- Rotor shaft of a robot's hollow turning joint: it joins a frameless motor to a 100:1 strain-wave gear.
- Heights from the gear's mounting face, up positive.
- Two bearings 35 x 44 x 5, at -6 to -1 (its outer ring floats) and at -28.5 to -23.5 (this one locates the shaft).
- Gear's wave generator: bore 34, from 3.5 to 26, pressed on.
- Magnet sleeve: bore 37.04, from -19 to -9, bonded; its height matters.
- Seal lip for a 35 shaft at 1.2 to 2.
- Encoder ring: bore 35.05, bonded at the lower end, down to -31.6.
- Retaining ring for a 35 shaft: flat wire, 0.55 thick and 1.3 wide, at -29.05 to -28.5.
- A tube of 28 mm, which turns with the gear's output, runs through the middle.
- 1.4 N m at the peak, 2,000 rpm. 150 a year.

The tube inside and the bearings outside leave only a thin ring of metal. A 30 mm bore clears the tube by 1 mm all round, which makes the wall 2.5 mm under the bearings and 2 under the wave generator. That is plenty: 1.4 N m there gives less than 1 MPa.

So accuracy decides. The shaft is turned from stainless bar from both ends, and the seats for bearings and wave generator are ground in line. The bearing seats are 35.01, a light press; the gear's is 34.03.

Steps set every height but the encoder ring's, which is bonded flush with the shaft's lower end. A 39 mm collar from -9 to -6 stops the magnet sleeve on its lower face and the upper bearing on its upper one. The 37 mm barrel below carries the magnets and ends at -23.5 as the shoulder for the locating bearing. A groove 0.6 wide and 0.4 deep just under that bearing takes a retaining ring, so this one bearing holds the shaft both ways.

One edge has a break of its own. The step at 3.5, under the wave generator, is only 0.49 high, and the program's chamfer of 0.3 asks for 0.72. Without one the edge would stay sharp, and the seal's lip must pass over it. So it is broken by 0.1, and by no more, because the wave generator stops on this step, and its bore has a chamfer of 0.3. The two meet on a ring only 0.1 wide, from 34.6 to 34.81, so stop pressing as soon as they touch. The step itself is still 0.39 high and square, so push the seal on over a thin sleeve, 34.1 inside and 35.1 outside, that stands on the step and has its upper end rounded, or the lip would meet a sharp step there.

CAD program (CadQuery, mm):

```python
"""Turn shaft. The magnet sleeve stops on its collar."""

import cadquery as cq

LEAD_IN = 0.3  # chamfer
SEAT_GRIP = 0.01  # bearing seats: k5 on shafts
HUB_GRIP = 0.03
SEAL_BREAK = 0.1  # on the edge that the seal's lip passes; the step there is too low for the chamfer

SHIELD_T = 3
BOARD_DROP = 5
TRACK_T = 1.5
HEAD_H, HEAD_GAP = 1, 0.5  # a read head under each track
SEAT_STEP, END_WINDING = 1, 2  # the shoulder on which the magnet sleeve stops; the copper beyond the iron
CLIP_GROOVE = 0.6
CLIP_DEPTH = 0.4
BEARING_SINK = 1.5

# The joint. Its z = 0 is the face between gear and housing; the output looks up.
ring_h = 28
stator_l = 14
shaft_d = 35
bearing_w = 5
shaft_bore = 30

length = 2 * bearing_w + stator_l + 3  # of the housing: a bearing at each end, the stator between, with 3 mm of air
rim = -length - SHIELD_T  # of the cover
iron_top = -bearing_w - 2 - END_WINDING
track_face = rim - BOARD_DROP + HEAD_H + HEAD_GAP  # the underside of both encoder rings
shaft_end = track_face + TRACK_T + 0.4
shaft_top = ring_h - 2

seat, upper, lower, cam = shaft_d + SEAT_GRIP, -bearing_w - 1, bearing_w - length - BEARING_SINK, shaft_d - 1 + HUB_GRIP
barrel, collar = shaft_d + 2 * SEAT_STEP, shaft_d + 4 * SEAT_STEP

# the groove for a retaining ring
groove_d = shaft_d - 2 * CLIP_DEPTH
groove_top = -length - BEARING_SINK
groove_bottom = groove_top - CLIP_GROOVE

# (diameter, z) corners
section = [
    (shaft_bore, shaft_top),
    (cam, shaft_top),
    (cam, 3.5),
    (seat - 2 * SEAL_BREAK, 3.5),
    (seat, 3.5 - SEAL_BREAK),
    (seat, upper),
    (collar, upper),
    (collar, iron_top),
    (barrel, iron_top),
    (barrel, lower),
    (seat, lower),
    (seat, groove_top),
    (groove_d, groove_top),
    (groove_d, groove_bottom),
    (seat, groove_bottom),
    (seat, shaft_end),
    (shaft_bore, shaft_end),
]

shaft = (
    cq.Workplane("XZ")
    .polyline([(d / 2, z) for d, z in section])
    .close()
    .revolve(360, (0, 0), (0, 1))
)

# both ends, inside and outside
shaft = shaft.faces("<Z or >Z").edges().chamfer(LEAD_IN)

# both edges of the collar
shaft = shaft.edges("%CIRCLE").filter(lambda e: e.radius() > collar / 2 - 0.01).chamfer(LEAD_IN)

# the lower edge of the barrel
shaft = (
    shaft.edges("%CIRCLE")
    .filter(lambda e: abs(e.Center().z - lower) < 0.01 and e.radius() > barrel / 2 - 0.01)
    .chamfer(LEAD_IN)
)

result = shaft
```
